- Centre piece of a toy quadcopter. It joins four arms and carries a circuit board and a battery cradle. Heights are above the ground; +y is the nose.
- Arms: 5 mm square tubes on the diagonals, undersides at 42.5, inner ends at radius 20.9. Wires leave the bores there, with plugs already on, the larger of them wider than the tube.
- A strap clamps each tube at radius 53.5, with two 2 x 8 tapping screws 11 apart. A fifth clamps two 2 mm power leads at y = -44, tops at 47.5.
- Board: underside at 61, on rubber dampers at (±14, ±30), 7 across with a 3.8 bore. They stand at 56; the washers of their 2 x 6 tapping screws seat at 66.1.
- Cradle: meets the hub at 41, with 2 x 8 screws from below at (±22.5, ±30) and spigots 3.8 across, 0.8 high.
- Landing: up to 19 N up at each foot, radius 240; beyond that the cradle's runners meet the ground.
- 30,000 a year; tooling must be cheap.

The landing sets the structure: 19 N at 240 mm is 4.6 N m at the centre. Two channel girders cross there, 16 mm deep. Their walls alone have a section modulus of about 145 mm³, so they see 31 MPa, under the 40 or so at which moulded ABS yields; the floor takes a share of it.

The channels are open above, because an arm with its plugs on can't be threaded through a closed socket. Each is 5.1 wide at its floor. Two lips hold the tube's inner end down, with a slot between them for the wires. The room under the lips is cored through the floor, so the tool needs no slide.

At the straps the girder stops at 47.3, which is 0.2 below the tube's top, so the screws squeeze the tube. A square wall ties the girders against twist. Four posts end in 3.8 noses for the dampers. Two ribs under the fifth strap bite into the power leads.

The model, in CadQuery:

```python
"""Hub."""

import math
import cadquery as cq

ROTOR_XY = 159  # rotor axes from the centre, along and across
ARM = ROTOR_XY * math.sqrt(2)
ARM_ANGLES = (45, 135, 225, 315)  # front right, front left, rear left, rear right
ROD_Z = 45
DRAFT = 1  # injection mouldings
FINE_DRAFT = 0.75  # bores, towers and ribs
LEAD_IN = 0.3
ROD = 5
ROD_LENGTH = 170
ROD_UNDER, ROD_OVER = ROD_Z - ROD / 2, ROD_Z + ROD / 2
POD_FLOOR_X = -34  # the rod's outer end, from the rotor's axis
ROD_START = ARM + POD_FLOOR_X - ROD_LENGTH
STRAP_L = 17
STRAP_W = 8
STRAP_PITCH = 11
STRAP_GAP = 0.2
SOCKET_BOTTOM = ROD_Z - 4
SEAT_DRAFT = 0.55
WALL = 1.4
BIG_PILOT = 1.6
BIG_BOSS = 5
HUB_TOP, HUB_R = ROD_UNDER, 58
HUB_WINDOW = ((9, 0), (26, -17), (26, 17))
GIRDER_W, CHANNEL_W, GIRDER_TOP, GIRDER_CREST_R, GIRDER_SHOULDER, GIRDER_SWELL = 8.9, 5.1, 57, 32, 51, 11
STRAP_R, STRAP_SEAT = 53.5, ROD_OVER - STRAP_GAP
LIP_L, LIP_T, LIP_PLAY, LIP_SLIT, WIRE_SLOT = 5, 2, 0.05, 2.2, 4.1  # two lips hold the rod's inner end down, and the leads drop in between them
FRAME_XY, FRAME_WALL, FRAME_TOP = 30, WALL, 48  # a square wall keeps the girders from twisting
TAIL_W, GRIP_Y, GRIP_RIB_PITCH = 18, -44, 3  # a strap presses the power leads 0.2 into two ribs
CRADLE_SCREW_X = 22.5
CRADLE_SCREW_Y = FRAME_XY
CRADLE_BOSS_TOP = FRAME_TOP + 0.5
SPIGOT_D = 3.8
SPIGOT_H = 0.8
SPIGOT_PLAY = 0.3
MOUTH_BEVEL = 1.1
BOARD_T = 1.2
BOARD_Z = 61
BOARD_TOP = BOARD_Z + BOARD_T
POST_X = 14
POST_Y = FRAME_XY
POST_D = 7
POST_NOSE = 3.8
DAMPER_BELOW = 5
DAMPER_ABOVE = 5
DAMPER_SQUEEZE = 1.1
POST_TOP = BOARD_Z - DAMPER_BELOW
NOSE_TOP = BOARD_TOP + DAMPER_ABOVE - DAMPER_SQUEEZE  # the screw's washer seats here, whatever its torque
POWER_WIRE = 2


def slope(angle):
    return math.tan(math.radians(angle))


def corners(x, y):
    return [(x, y), (-x, y), (-x, -y), (x, -y)]


def turn(body, angle):
    return body.rotate((0, 0, 0), (0, 0, 1), angle)


def rectangle(length, width, radius=0):
    sketch = cq.Sketch().rect(length, width)
    return sketch.vertices().fillet(radius).reset() if radius else sketch


def drafted(sketch, z0, z1, angle):
    """A prism of a flat sketch from z0 to z1. It has the sketch's size at z0, and narrows toward z1."""
    return cq.Workplane("XY", origin=(0, 0, z0)).placeSketch(sketch).extrude(z1 - z0, taper=angle)


def side_prism(points, width):
    """An outline seen from the side (x, z), drawn out along y to both sides."""
    return cq.Workplane("XZ").polyline(points).close().extrude(width / 2, both=True)


def tapered(points, width, z, angle):
    """A side outline whose two cheeks are width apart at the height z, and lean together above it."""
    height = 20
    low, high = width / 2, width / 2 - height * slope(angle)
    cheeks = (
        cq.Workplane("YZ")
        .polyline([(-low, z), (low, z), (high, z + height), (-high, z + height)])
        .close()
        .extrude(2 * HUB_R, both=True)
    )
    return side_prism(points, width + 1).intersect(cheeks)


def turned(points):
    """A half section (r, z) revolved about z."""
    return cq.Workplane("XZ").polyline(points).close().revolve(360, (0, 0, 0), (0, 1, 0))


def boss(x, y, d, z0, z1, angle=DRAFT):
    """A round boss or pin, d across at z0, that narrows toward z1."""
    r0, r1 = d / 2, d / 2 - abs(z1 - z0) * slope(angle)
    return turned([(0, z0), (r0, z0), (r1, z1), (0, z1)]).translate((x, y, 0))


def pilot(x, y, d, z0, z1, angle=0):
    """A cored hole from its mouth at z0 to z1, with a lead-in; a deep one has draft, and is d across half way down."""
    way, lean = math.copysign(LEAD_IN, z1 - z0), abs(z1 - z0) / 2 * slope(angle)
    return turned(
        [(0, z0), (d / 2 + lean + LEAD_IN, z0), (d / 2 + lean, z0 + way), (d / 2 - lean, z1), (0, z1)]
    ).translate((x, y, 0))


def strap_screws():
    """Where a strap's two screws stand, to each side of a rod that runs along x."""
    return [(0, STRAP_PITCH / 2), (0, -STRAP_PITCH / 2)]


def hub_floor():
    def plate(length, width, radius=0):
        return drafted(rectangle(length, width, radius), SOCKET_BOTTOM, HUB_TOP, DRAFT)

    floor = plate(2 * FRAME_XY + 2 * FRAME_WALL, 2 * FRAME_XY + 2 * FRAME_WALL)
    for y in (FRAME_XY, -FRAME_XY):
        floor = floor.union(plate(2 * FRAME_XY, POST_D + 1).translate((0, y, 0)))
    for angle in ARM_ANGLES[:2]:
        floor = floor.union(turn(plate(2 * HUB_R + 1, GIRDER_W + 0.5), angle))
    for angle in ARM_ANGLES:
        floor = floor.union(turn(plate(STRAP_W + 4, STRAP_L, 3).translate((STRAP_R - 2, 0, 0)), angle))
    floor = floor.union(plate(TAIL_W, 2 * STRAP_W + 1, 2).translate((0, GRIP_Y + STRAP_W / 2, 0)))
    outline = cq.Sketch().polygon([*HUB_WINDOW, HUB_WINDOW[0]]).vertices().fillet(3).reset()
    window = drafted(outline, SOCKET_BOTTOM, HUB_TOP, -DRAFT)
    for angle in (0, 90, 180, 270):
        floor = floor.cut(turn(window, angle))
    return floor


def girder():
    """Half a girder, along x: tallest where the arms' moments cross, and low under the strap."""
    shoulder = STRAP_R - STRAP_W / 2 - LEAD_IN
    half = tapered(
        [(0, HUB_TOP), (HUB_R, HUB_TOP), (HUB_R - 0.1, STRAP_SEAT), (shoulder, STRAP_SEAT),
         (shoulder - 0.2, GIRDER_SHOULDER), (GIRDER_CREST_R, GIRDER_TOP), (0, GIRDER_TOP)],
        GIRDER_W, HUB_TOP, FINE_DRAFT,
    )
    for x, y in strap_screws():
        half = half.union(boss(STRAP_R + x, y, BIG_BOSS, HUB_TOP, STRAP_SEAT))
    # the walls thicken toward the bosses, where they are lowest
    right = [(STRAP_R - GIRDER_SWELL, GIRDER_W / 2 - 0.5), (STRAP_R, STRAP_PITCH / 2 + BIG_PILOT)]
    points = [(x, -y) for x, y in right] + right[::-1]
    swell = cq.Sketch().polygon([*points, points[0]])
    return half.union(drafted(swell, HUB_TOP, STRAP_SEAT, DRAFT))


def cell():
    """The well where the girders cross."""
    half, top = CHANNEL_W / 2, GIRDER_TOP + 1
    wide = half + (top - HUB_TOP) * slope(FINE_DRAFT)
    return tapered([(-half, HUB_TOP), (half, HUB_TOP), (wide, top), (-wide, top)], CHANNEL_W, HUB_TOP, -FINE_DRAFT)


def channel():
    """The rod's bed, from the other girder's wall to a flared mouth."""
    start, end, top = GIRDER_W / 2, HUB_R + 1, GIRDER_TOP + 1
    lean = (top - HUB_TOP) * slope(FINE_DRAFT)
    bed = tapered([(start, HUB_TOP), (end, HUB_TOP), (end, top), (start - lean, top)], CHANNEL_W, HUB_TOP, -FINE_DRAFT)
    throat, flare = CHANNEL_W / 2 - 3 * LEAD_IN, CHANNEL_W / 2 + 3 * LEAD_IN
    mouth = cq.Sketch().polygon(
        [(HUB_R - 3, -throat), (end, -flare), (end, flare), (HUB_R - 3, throat), (HUB_R - 3, -throat)]
    )
    return bed.union(drafted(mouth, HUB_TOP, top, -FINE_DRAFT))


def lip_window():
    """The room under the lips, with their lead-in; it is open through the floor, so that the mould needs no slide."""
    end, top = ROD_START + LIP_L, ROD_OVER + LIP_PLAY
    return tapered(
        [(ROD_START - 0.1, SOCKET_BOTTOM), (end + 0.3, SOCKET_BOTTOM), (end + 0.2, top + 2 * LEAD_IN),
         (end - 1, top), (ROD_START, top)],
        CHANNEL_W + 0.4, SOCKET_BOTTOM, FINE_DRAFT,
    )


def rod_stop():
    """The shoulders that the rod is pushed against, and the lips over its end."""
    back, end, top = ROD_START - WALL, ROD_START + LIP_L, ROD_OVER + LIP_T
    stop = side_prism([(back, HUB_TOP), (end, HUB_TOP), (end, top), (back + 0.1, top)], CHANNEL_W + 1)
    wires = tapered(
        [(back - 1, HUB_TOP), (ROD_START, HUB_TOP), (ROD_START, top + 1), (back - 1, top + 1)],
        WIRE_SLOT, HUB_TOP, -FINE_DRAFT,
    )
    slit = cq.Workplane("XY", origin=(ROD_START, 0, HUB_TOP)).box(
        3 * LIP_L, LIP_SLIT, 2 * ROD, centered=(True, True, False)
    )
    return stop.cut(wires).cut(slit)


def lead_grip():
    """Two bosses for a strap, tied to the square wall, and two ribs that bite into the power leads."""
    grip = cq.Workplane("XY")
    tie = drafted(rectangle(WALL, -GRIP_Y - FRAME_XY), HUB_TOP, STRAP_SEAT - LEAD_IN, DRAFT)
    tooth = drafted(rectangle(STRAP_PITCH, WALL), HUB_TOP, ROD_OVER - POWER_WIRE, FINE_DRAFT)
    for _, x in strap_screws():
        grip = grip.union(boss(x, GRIP_Y, BIG_BOSS, HUB_TOP, STRAP_SEAT))
        grip = grip.union(tie.translate((x, (GRIP_Y - FRAME_XY) / 2, 0)))
    for y in (-GRIP_RIB_PITCH / 2, GRIP_RIB_PITCH / 2):
        grip = grip.union(tooth.translate((0, GRIP_Y + y, 0)))
    return grip


def pack_bevel():
    """It leads the pack in under the hub's tail."""
    end = GRIP_Y - STRAP_W / 2 - 1
    return turn(
        side_prism([(end, SOCKET_BOTTOM), (end + 2, SOCKET_BOTTOM), (end, SOCKET_BOTTOM + MOUTH_BEVEL)], TAIL_W + 1), 90
    )


def cradle_screw_hole(x, y):
    """The seat of one of the cradle's spigots, and the pilot hole above it."""
    seat = SOCKET_BOTTOM + SPIGOT_H + 0.1
    return boss(x, y, SPIGOT_D + SPIGOT_PLAY, SOCKET_BOTTOM, seat).union(
        pilot(x, y, BIG_PILOT, seat, CRADLE_BOSS_TOP, FINE_DRAFT)
    )


def post_core(x, y):
    return boss(x, y, POST_D - 2 * WALL, SOCKET_BOTTOM, POST_TOP - WALL)


def make_hub():
    hub = hub_floor()
    outer, inner = 2 * FRAME_XY + FRAME_WALL, 2 * FRAME_XY - FRAME_WALL
    frame = drafted(rectangle(outer, outer, 1 + FRAME_WALL), HUB_TOP, FRAME_TOP, FINE_DRAFT)
    frame = frame.cut(drafted(rectangle(inner, inner, 1), HUB_TOP, FRAME_TOP, -FINE_DRAFT))
    hub = hub.union(frame)

    half_girder, bed, stop, window = girder(), channel(), rod_stop(), lip_window()
    for angle in ARM_ANGLES:
        hub = hub.union(turn(half_girder, angle))
    hub = hub.cut(turn(cell(), ARM_ANGLES[0]))
    for angle in ARM_ANGLES:
        hub = hub.cut(turn(bed, angle))
    for angle in ARM_ANGLES:
        hub = hub.union(turn(stop, angle)).cut(turn(window, angle))

    hub = hub.union(lead_grip())
    for r, angle in strap_places():
        for x, y in strap_screws():
            hub = hub.cut(turn(pilot(r + x, y, BIG_PILOT, STRAP_SEAT, SOCKET_BOTTOM, FINE_DRAFT), angle))

    for x, y in corners(POST_X, POST_Y):
        hub = hub.union(boss(x, y, POST_D, HUB_TOP, POST_TOP))
        hub = hub.union(boss(x, y, POST_NOSE, NOSE_TOP, POST_TOP, -SEAT_DRAFT))
        hub = hub.cut(post_core(x, y))
        hub = hub.cut(pilot(x, y, BIG_PILOT, NOSE_TOP, POST_TOP - WALL, SEAT_DRAFT))
    for x, y in corners(CRADLE_SCREW_X, CRADLE_SCREW_Y):
        hub = hub.union(boss(x, y, BIG_BOSS + 0.4, HUB_TOP, CRADLE_BOSS_TOP))
        hub = hub.cut(cradle_screw_hole(x, y))
    return hub.cut(pack_bevel())


def strap_places():
    """The hub's five straps (radius, angle): one on each rod, and one on the power leads."""
    return [*[(STRAP_R, a) for a in ARM_ANGLES], (-GRIP_Y, 270)]


result = make_hub()
```
